This part carries a microscope's hollow steel focus pinion in the arm, and the fine drive's ring gear slips on it. From the arm's middle, along the pinion's axis, the hollow arm has a 14 mm bore through its two side walls, which are 2 mm thick with outer faces at 30.2 mm on both sides, and an M3 locking screw from the front, 14 mm to the left; the pinion has 9.96 mm journals from 30 to 44.8 mm on both sides, where its knob hubs begin, and central teeth met from the front by a rack 10 mm wide, whose tips come within 3.5 mm of the axis. An M14 x 1 nut bears on the arm's right face, an M16 x 1 ring on the left presses a spring washer, a keyed washer and the ring gear (17 mm bore, floor from 41.2 to 43.2 mm) outward with 70 N, students put 250 N on the rack, and 4,000 are needed a year.

One turned brass piece serves as bearing, clamp and friction seat. Brass runs well against the steel pinion: 250 N on the rack gives 250 / cos 20° = 266 N, or 266 / (2 x 10 x 14.7) = 0.9 MPa on the two ends of the 10 mm bore.

The body is 13.98 mm across. A 16 mm shoulder meets the arm's left face and the nut pulls from the right. The locking screw stands in a dimple 1.2 mm deep, so friction can't turn the sleeve.

Diameters grow from 14 through 16 and 16.96 to a 22 mm flange at the left end. Ring gear, washers and threaded ring therefore all go on from the right, and the flange takes the 70 N. A flat 7 mm from the axis keys the washer; it runs 0.5 mm under the gear, so the washer can always reach the gear's face.

A window 12 mm wide, cut to 2.7 mm from the axis, clears the rack by 1 mm at each side and 0.8 mm at its tips.

The model, in FreeCAD:

```python
"""Focus sleeve. From the arm's middle, z runs to the left along the pinion's axis, and x to the front."""

import FreeCAD as App
import Part
from FreeCAD import Vector

SEAT = 30.2
SLEEVE_END = 44.7
COARSE_AT = 40
EDGE = 0.25  # breaks the square corners that a tool reaches from an end

SLEEVE_KEY_X = -14  # the arm's locking screw, counted to the right; its dimple is at z = 14
RING_AT = COARSE_AT + 1.2
FLAT = 7
WINDOW = 2.7
FLAT_END = RING_AT + 0.5

# Radii and heights, up the outside and back down the bore
profile = [
    (7 - EDGE, -SLEEVE_END),
    (7, -SLEEVE_END + EDGE),
    (7, -31.5),
    (6.3, -31.5),
    (6.3, -30),
    (6.99, -30),
    (6.99, SEAT),
    (8 - EDGE, SEAT),
    (8, SEAT + EDGE),
    (8, FLAT_END),
    (8.48 - EDGE, FLAT_END),
    (8.48, FLAT_END + EDGE),
    (8.48, RING_AT + 2),
    (11 - EDGE, RING_AT + 2),
    (11, RING_AT + 2 + EDGE),
    (11, SLEEVE_END - EDGE),
    (11 - EDGE, SLEEVE_END),
    (5 + EDGE, SLEEVE_END),
    (5, SLEEVE_END - EDGE),
    (5, -SLEEVE_END + EDGE),
    (5 + EDGE, -SLEEVE_END),
]
points = [Vector(r, 0, z) for r, z in profile]
face = Part.Face(Part.makePolygon(points + points[:1]))
sleeve = face.revolve(Vector(0, 0, 0), Vector(0, 0, 1), 360)

window = Part.makeBox(10 - WINDOW, 20, 12, Vector(WINDOW, -10, -6))
flat = Part.makeBox(10 - FLAT, 20, FLAT_END - SEAT + 1, Vector(FLAT, -10, SEAT - 1))
key_dimple = Part.makeCylinder(3.1 / 2, 1.2 + 0.5, Vector(7 - 1.2, 0, -SLEEVE_KEY_X), Vector(1, 0, 0))

result = sleeve.cut(window).cut(flat).cut(key_dimple).removeSplitter()
Part.show(result)
```
